Design the middle plate of a microscope's cross slide: it rides on the lower slide and is the bed of the upper one. The datum is the centre of the lower nut's top face, x along the lower travel.

From below: two hardened rails, 15 x 15 x 150 mm, with running faces outward at y = ±75 and tops 3 mm above the datum. They have M6 threads 9 mm in from those faces, at x = 0 and ±50. The nut has M4 threads at y = ±10.

From above, for the upper slide along y: rail risers, with M5 screws at x = ±60, y = 0 and ±50, entering 12.2 mm, and 4 mm dowels at x = ±60, y = ±25. Its screw's bearing blocks take M4 screws at x = ±14, y = ±65, entering 10.5 mm. The risers cover x = 51 to 74 on both sides.

It carries 150 N and tips with up to 22 N m along y. 40 a year.

Both slides take their straightness from this plate, so it is milled from 6061-T6 tooling plate on both sides, with threads and dowel seats added in a jig, and anodised.

It is 150 x 150 mm, the length of the rails, and 15 mm thick. The M5 screws enter 12.2 mm, and the M4 screws at y = ±65 still find 12 mm of metal above the rebates.

Underneath, two rebates 15 mm wide and 3 mm deep take the rails. Their shoulders at y = ±60 back the rails and keep them parallel, so the screws needn't locate anything.

From the top, six M6 holes for the rails and two M4 holes for the nut are counterbored. The M6 seats are 6.5 mm deep, which sinks the heads below the surface. They have to be, because the upper risers pass over the four at the corners.

The dowel holes are reamed to 3.98 mm for a press fit.

The part in CadQuery (millimetres):

```python
"""Scope saddle."""

import cadquery as cq

BOTH = (-1, 1)
CLEAR = {2.5: 2.9, 3: 3.4, 4: 4.5, 5: 5.5, 6: 6.6, 8: 9, 10: 11}  # clearance holes
SINK = {3: (6, 3.2), 4: (8, 4.5), 5: (10, 5.5), 6: (11, 6.5), 8: (15, 8.5)}  # counterbores for cap screws
DOWEL_SEAT = {4: 3.98, 8: 7.98, 12: 11.97}  # reamed for a press fit
WAY = 15
WAY_GAP = 1
WAY_HOLE = 9
WAY_END = 25
TABLE_T = 15
WAY_PITCH = 50
WAY_THREAD = 6
WAY_SEAT = 3
RISER_DOWEL_END = 50
BLOCK_T = 14
BLOCK_DY = 14
NUT_L = 16
NUT_DY = 10


class Slide:
    """Ways, table, travel, lead screw."""

    def __init__(self, length, width, low, high, offset):
        self.length = length
        self.width = width
        self.low = low
        self.high = high
        self.offset = offset


SCOPE_X = Slide(150, 150, -50, 50, 0)
SCOPE_Y = Slide(150, 100, -50, 50, 0)


def corners(x, y):
    return [(i * x, j * y) for i in BOTH for j in BOTH]


def way_stations(slide):
    count = round((slide.length - 2 * WAY_END) / WAY_PITCH)
    return [(k - count / 2) * WAY_PITCH for k in range(count + 1)]


def way_spots(slide, fixed):
    y = slide.width / 2 + (WAY_GAP + WAY_HOLE if fixed else -WAY_HOLE)
    return [(x, s * y) for x in way_stations(slide) for s in BOTH]


def dowel_spots(slide):
    return corners(slide.length / 2 - RISER_DOWEL_END, slide.width / 2 + WAY_GAP + WAY_HOLE)


def half_span(slide):
    """From the middle of the lead screw to a bearing block, which is the nut's stop."""
    return (slide.high - slide.low + NUT_L) / 2


def nut_x(slide):
    return (slide.high + slide.low) / 2


def block_spots(slide):
    x = half_span(slide) + BLOCK_T / 2
    return [(s * x, j * BLOCK_DY - slide.offset) for s in BOTH for j in BOTH]


def nut_spots(slide):
    """The screws of a table's nut."""
    return [(nut_x(slide), s * NUT_DY - slide.offset) for s in BOTH]


def bed_holes(body, slide, z, turn):
    bed = cq.Workplane("XY", origin=(0, 0, z)).transformed(rotate=(0, 0, turn))
    return (
        body.copyWorkplane(bed)
        .pushPoints(way_spots(slide, True))
        .hole(5)
        .pushPoints(block_spots(slide))
        .hole(4)
        .pushPoints(dowel_spots(slide))
        .hole(DOWEL_SEAT[4])
    )


def table_plate(slide):
    """The moving rails lie in two rebates, with their backs against the shoulders."""
    return (
        cq.Workplane("XY")
        .box(slide.length, slide.width, TABLE_T, centered=(True, True, False))
        .edges("|Z")
        .fillet(3)
        .copyWorkplane(cq.Workplane("XY"))
        .pushPoints([(0, s * (slide.width - WAY) / 2) for s in BOTH])
        .rect(slide.length, WAY)
        .cutBlind(WAY_SEAT)
        .copyWorkplane(cq.Workplane("XY", origin=(0, 0, TABLE_T)))
        .pushPoints(way_spots(slide, False))
        .cboreHole(CLEAR[WAY_THREAD], *SINK[WAY_THREAD])
        .pushPoints(nut_spots(slide))
        .cboreHole(CLEAR[4], *SINK[4])
    )


saddle = table_plate(SCOPE_X)
saddle = bed_holes(saddle, SCOPE_Y, TABLE_T, 90)

result = saddle
```
